In a hand-cranked drill, this gear passes the drive from a large side wheel to the spindle. Distances run along the spindle from the point where the two axes cross at 90°.

- Wheel: 56 straight bevel teeth, module 1.5, 20°, profile shift −0.35, face width 8 mm, apex at the crossing. The spindle must turn four times as fast.
- Spindle: 5.95 mm in diameter, with a 7.95 mm shoulder at 42 mm that presses on the gear. A small fillet sits in that corner. A 2.5 mm cross hole at 30 mm takes a roll pin 12 mm long.
- Thrust bearing: its race, 11.8 mm across, faces the gear at 27 mm.
- Frame: a boss face at 42.2 mm stops the gear when the bit is pulled.
- Loads: 1.6 N·m in a jam and 150 N of thrust.
- Greased, open to dust. 30,000 a year.

The ratio gives 14 teeth. Cut plain, so few would be undercut at 20°. The +0.35 shift that matches the wheel avoids this.

I press and sinter it from steel powder. The tooled shape suits the volume, provided that nothing is undercut along the axis. So the 12 mm hub is smaller than the tooth roots at the narrow end, and the punch can form the step.

The gear fills the 15 mm between bearing and shoulder, so drilling thrust passes straight through it and not through the pin. Teeth take the outer 9 mm, with a 1 mm land at the wide end. The hub takes the other 6 mm, with the cross hole in its middle, drilled after sintering. In a jam the teeth carry 1,600 / 9.5, about 170 N, or some 45 MPa at the root.

The bore is 6 mm, with a 0.25 mm chamfer at the wide end to clear the shoulder's fillet.

The part in FreeCAD (millimetres):

```python
"""Drive pinion."""

import FreeCAD as App
import Part
from FreeCAD import Vector
from math import acos, asin, atan, cos, hypot, pi, radians, sin, tan

MODULE, WHEEL_TEETH, PINION_TEETH = 1.5, 56, 14
PRESSURE_ANGLE = 20
SHIFT = 0.35
BACKLASH = 0.1
PINION_WIDTH, PINION_LENGTH, PINION_HUB_D, PINION_LAND, BORE_CHAMFER = 9, 15, 12, 1, 0.25
CROSS_PIN_D = 2.5
CROSS_PIN_AT = 12
PINION_HEEL = MODULE * WHEEL_TEETH / 2
JOURNAL_D = 6

Z_AXIS = Vector(0, 0, 1)


def section(*points):
    """A half section through (radius, z) points, to revolve about Z."""
    corners = [Vector(radius, 0, z) for radius, z in points]
    return Part.Face(Part.makePolygon(corners + corners[:1]))


def spline(points):
    curve = Part.BSplineCurve()
    curve.interpolate(points)
    return curve.toShape()


def cones(teeth, shift):
    """Cone distance, and the root, pitch and tip angles of one bevel gear."""
    distance = MODULE * hypot(WHEEL_TEETH, PINION_TEETH) / 2
    pitch = asin(MODULE * teeth / 2 / distance)
    return distance, pitch - atan(MODULE * (1.25 - shift) / distance), pitch, pitch + atan(MODULE * (1 + shift) / distance)


def tooth_gap(teeth, shift, toe, heel):
    """One gap between spherical involutes, on the +X side of a gear whose apex is the origin."""
    _, root, pitch, tip = cones(teeth, shift)
    base = asin(sin(pitch) * cos(radians(PRESSURE_ANGLE)))
    half = (pi / 2 - 2 * shift * tan(radians(PRESSURE_ANGLE)) + BACKLASH / 2 / MODULE) / teeth

    def involute(cone):  # under the base cone the flank flares into the root
        return acos(cos(cone) / cos(base)) / sin(base) - acos(tan(base) / tan(cone)) if cone > base else cone - base

    def point(cone, side):
        turn = side * (half + involute(cone) - involute(pitch))
        ray = Vector(sin(cone) * cos(turn), sin(cone) * sin(turn), cos(cone))
        return ray * (1 / ray.dot(Vector(sin(pitch), 0, cos(pitch))))

    def outline(at):
        left, right = ([point(root + (tip - root) * share, side) * at for share in (0.11, 0.45, 0.8, 1.1)] for side in (1, -1))
        floor = Part.Arc(right[0], point(root, 0) * at, left[0]).toShape()
        return Part.Wire(
            [spline(left), Part.LineSegment(left[-1], right[-1]).toShape(), spline(right[::-1]), floor]
        )

    return Part.makeLoft([outline(toe), outline(heel)], True, True)


def pinion_blank():
    """A pinion without its bore; the apex is the origin, the heel is up."""
    distance, _, _, tip = cones(PINION_TEETH, SHIFT)
    hub, end, toe, crown = PINION_HUB_D / 2, PINION_HEEL - PINION_LENGTH, PINION_HEEL - PINION_WIDTH, PINION_HEEL - PINION_LAND
    blank = section(
        (0, end), (hub, end), (hub, toe), (toe * tan(tip), toe), (crown * tan(tip), crown), (crown * tan(tip), PINION_HEEL), (0, PINION_HEEL)
    ).revolve(Vector(), Z_AXIS, 360)
    gap = tooth_gap(PINION_TEETH, SHIFT, toe - 1, distance + 2)
    gaps = [gap.rotated(Vector(), Z_AXIS, 360 / PINION_TEETH * i) for i in range(PINION_TEETH)]
    # the seam of the blank falls in a gap; half a pitch of turn then puts a tooth on +X
    return blank.cut(gaps).rotated(Vector(), Z_AXIS, 180 / PINION_TEETH)


def make_idler_pinion():
    bore = Part.makeCylinder(JOURNAL_D / 2, PINION_HEEL)
    sink = JOURNAL_D / 2 + BORE_CHAMFER
    countersink = Part.makeCone(0, sink, sink, Vector(0, 0, PINION_HEEL - sink))
    return pinion_blank().cut(bore).cut(countersink)


cross_hole = Part.makeCylinder(
    CROSS_PIN_D / 2, 2 * PINION_HUB_D, Vector(-PINION_HUB_D, 0, PINION_HEEL - CROSS_PIN_AT), Vector(1, 0, 0)
)

result = make_idler_pinion().cut(cross_hole)
Part.show(result)
```
